A robot arm's cast foot, 292 mm square with a tail that reaches back to x = -174 mm, is screwed down on this piece, which closes the top of a welded stand. From the centre, four M16 screws sit on a 244 mm square and reach 16 mm below the top face. Two 10 mm pins at x = 130, y = ±90 mm go 11 mm deep. An M20 × 1.5 breather plug enters from below at the centre and drains the foot. Underneath, four 80 mm square tubes are welded on at 295 mm centres. The foot needs a flat seat and tips with up to 1.46 kNm. The yearly need is 400.

Each screw on the lifted side pulls with about 1,460 / 0.244 / 2 = 3 kN. An M16 thread in S235 carries that easily with 16 mm engaged, one diameter, so the screws need no nuts. That asks for thick plate: 20 mm stock, which ends at 19.5 mm.

The outline is laser cut. At 385 mm square it stands 5 mm out beyond the tubes on every side, a ledge for the fillet weld. Welding pulls the plate out of flat, so the top is ground afterwards, and only then are the threads and pin holes made in a jig. The M16 threads go right through and open into the hollow tubes. The pin holes stay blind, and the M20 thread passes through the middle.

The model, in CadQuery:

```python
"""Top plate."""

import math
import cadquery as cq

DRILL_POINT = 140


def corners(w, h, centre=(0, 0)):
    return [(centre[0] + i * w / 2, centre[1] + j * h / 2) for i, j in ((1, 1), (-1, 1), (-1, -1), (1, -1))]


TOP_PLATE = 385
TOP_T = 19.5
FOOT_HOLES = corners(244, 244)
FOOT_PINS = [(130, 90), (130, -90)]

plate = (
    cq.Workplane("XY")
    .box(TOP_PLATE, TOP_PLATE, TOP_T, centered=(True, True, False))
    .edges("|Z").fillet(4)
    .faces(">Z").workplane(origin=(0, 0, TOP_T))
    .pushPoints(FOOT_HOLES).hole(16)
    .faces(">Z").workplane(origin=(0, 0, TOP_T))
    .hole(20)  # M20: drain of the base
)

# reamed holes, drilled 1.5 deeper
d, low = 10, TOP_T - (11 + 1.5)
point = d / 2 / math.tan(math.radians(DRILL_POINT / 2))
pin = (
    cq.Workplane("XZ")
    .polyline([(0, TOP_T), (d / 2, TOP_T), (d / 2, low), (0, low - point)])
    .close()
    .revolve(360, (0, 0), (0, 1))
)
for x, y in FOOT_PINS:
    plate = plate.cut(pin.translate((x, y, 0)))

result = plate
```
